Three blocks of buoyancy foam hang in a row under the bow of a submersible. Two of these parts run lengthwise through all of them and hold them in place.

Datum: the aft face of the aft block; lengths run forward.

- Blocks, each 730 mm long, at 0, 740 and 1,490 mm, with lined bores of 30 mm.
- Fixed steel plates between the blocks, at 730 to 740 and 1,470 to 1,490 mm, have 31 mm holes.
- Plates at 0 and at 2,220 mm close the row. They are 10 mm thick, with 13.5 mm holes on the same centres. The forward one has no other support.
- Under water each block lifts with 2.7 kN; in air it weighs 1.4 kN.
- Blocks must come off for inspection.
- Always in sea water. Two a year.

A plain round bar does the job: 30 mm, 316 stainless, sawn to 2,220 mm so that its ends meet both closing plates. It is sawn from cold-drawn bar, drawn to no more than 30 mm, and needs no turning. The 31 mm plate holes let it slide through, but the blocks' 30 mm bores leave it no play, over three lengths of 730 mm. So I ask the blocks' designer to open their liners to 31 mm, which gives the bar the same 1 mm of play as in the plates.

Each end is tapped M12, 32 mm deep. A bolt through the closing plate then holds the row together, and with the bolts out the bar draws forward and frees the blocks.

The front block sets the diameter, for it overhangs the last fixed plate by its whole length. The two bars carry it alone, for the bolts pull the end plate against the bars' ends and don't clamp the foam. Each sees 1,350 N × 365 mm / 2,650 mm³ = 186 MPa in still water. That is close to the proof stress of annealed 316, about 200 MPa, and leaves nothing for waves. So I order the cold-drawn bar with a proof stress of at least 350 MPa, 1.9 times the still-water stress. I still count this as the part's weak spot, to be tested in waves.

CAD program (CadQuery, mm):

```python
"""Foam rod. It lies along Z, which points forward, with its middle at the origin: 1,110 mm forward of the brief's datum."""

import cadquery as cq

FRAME_T = 20
BOW_FRAME_Y = 7290
KEEL_FOAM_L = 730
FOAM_HANGER_T = 10
KEEL_FOAM_STARTS = [BOW_FRAME_Y - FRAME_T / 2 - 2 * KEEL_FOAM_L - FOAM_HANGER_T, BOW_FRAME_Y - FRAME_T / 2 - KEEL_FOAM_L, BOW_FRAME_Y + FRAME_T / 2]
FOAM_ROD_D = 30  # cold-drawn 316, proof stress at least 350 MPa; it slides in plate holes of 31, and needs the blocks' liners opened from 30 to 31
FOAM_ROD_L = KEEL_FOAM_STARTS[2] + KEEL_FOAM_L - KEEL_FOAM_STARTS[0]

diameter = FOAM_ROD_D
length = FOAM_ROD_L

bar = (
    cq.Workplane("XY")
    .circle(diameter / 2)
    .extrude(length / 2, both=True)
    .faces(">Z").workplane().hole(12, 32)
    .faces("<Z").workplane().hole(12, 32)
)

result = bar
```
